We mount a satellite antenna at each end of the robot's sensor rail, and each needs a support between bracket and antenna.

- Below: a steel shelf 5 thick and 36 wide, with a 9 mm hole for an M8 × 16 screw from underneath. The shelf's top is the datum.
- Above: the antenna, 380 g, with a 5/8-11 UNC thread 21 deep in a flat foot 36 across. Its rim is 152 across and begins 35 above the foot. Its plug hangs 40 from the axis.
- Beside it stands a box whose screws reach 109 above the shelf. The rim must look out over that.
- Jolts: five times the antenna's weight, sideways, 30 above its foot.

Outdoors, 40 a year.

Height comes first. The rim begins 35 mm above the antenna's foot and has to clear 109, so the foot must stand at least 74 mm up. I make it 82, which leaves 8 mm.

Bright 6061 bar, 22 across, needs no turning on its outside beyond small chamfers. It gives the antenna's foot a firm shoulder and leaves room for the plug beside it. The top is turned down and threaded 5/8-11 over 14 mm. A relief, 12.5 across and 4 long, lets the thread run out so that the foot seats on the shoulder. The bottom is tapped M8, 16 deep, more than the 11 mm that the screw reaches.

The relief is the weakest section. Jolts of 19 N, about 30 mm above it, make only 3 MPa there.

The part in build123d (millimetres):

```python
"""Antenna stalk."""

from functools import cache
from build123d import *

UP = (0, 0, 1)
DOWN = (0, 0, -1)
UNDER = (Align.CENTER, Align.CENTER, Align.MAX)
PITCH = {3: 0.5, 4: 0.7, 5: 0.8, 6: 1, 8: 1.25, 10: 1.5, 12: 1.75, 14: 1.5, 20: 1.5, 25: 1.5}  # M14, M20 and M25 are fine threads
LEAD_IN = 0.5
STALK_D = 22
STALK_L = 82
ANTENNA_THREAD = (15.875, 2.309)  # 5/8-11 UNC


def outline(plane, *points):
    """A flat outline; a third number rounds that corner."""
    if sum(a[0] * b[1] - b[0] * a[1] for a, b in zip(points, points[1:] + points[:1])) < 0:
        points = points[::-1]
    with BuildSketch(plane) as sketch:
        Polygon(*[p[:2] for p in points], align=None)
        for x, y, radius in (p for p in points if len(p) > 2):
            fillet(sketch.vertices().sort_by_distance((x, y, 0))[0], radius)
    return sketch.sketch


def half_section(*points):
    """Diameter and height of each corner of a round piece; a third number chamfers it."""
    spots, cut = [Vector(p[0] / 2, p[1]) for p in points], []
    for k, (point, spot) in enumerate(zip(points, spots)):
        sides = [spots[k - 1], spots[(k + 1) % len(spots)]] if len(point) > 2 else []
        cut += [spot + (side - spot).normalized() * point[2] for side in sides] or [spot]
    return outline(Plane.XZ, *[(v.X, v.Y) for v in cut])


def seats(points, out=UP):
    """A place at each point, with its z along out."""
    return [Plane(point, z_dir=out).location for point in points]


def drill(points, out, d, depth):
    with Locations(*seats(points, out)):
        Cylinder(d / 2, depth, align=UNDER, mode=Mode.SUBTRACT)


def tap(points, out, size, depth):
    """A blind thread, with its core hole three pitches deeper."""
    drill(points, out, size, depth)
    drill(points, out, round(size - PITCH[size], 1), depth + 3 * PITCH[size])


@cache
def make_antenna_stalk():
    d = ANTENNA_THREAD[0]
    with BuildPart() as part:
        revolve(half_section((0, 0), (STALK_D, 0, LEAD_IN), (STALK_D, STALK_L, LEAD_IN), (12.5, STALK_L), (12.5, STALK_L + 4), (d, STALK_L + 4), (d, STALK_L + 18, 1.5), (0, STALK_L + 18)), Axis.Z)
        tap([(0, 0, 0)], DOWN, 8, 16)
    return part.part


result = make_antenna_stalk()
```
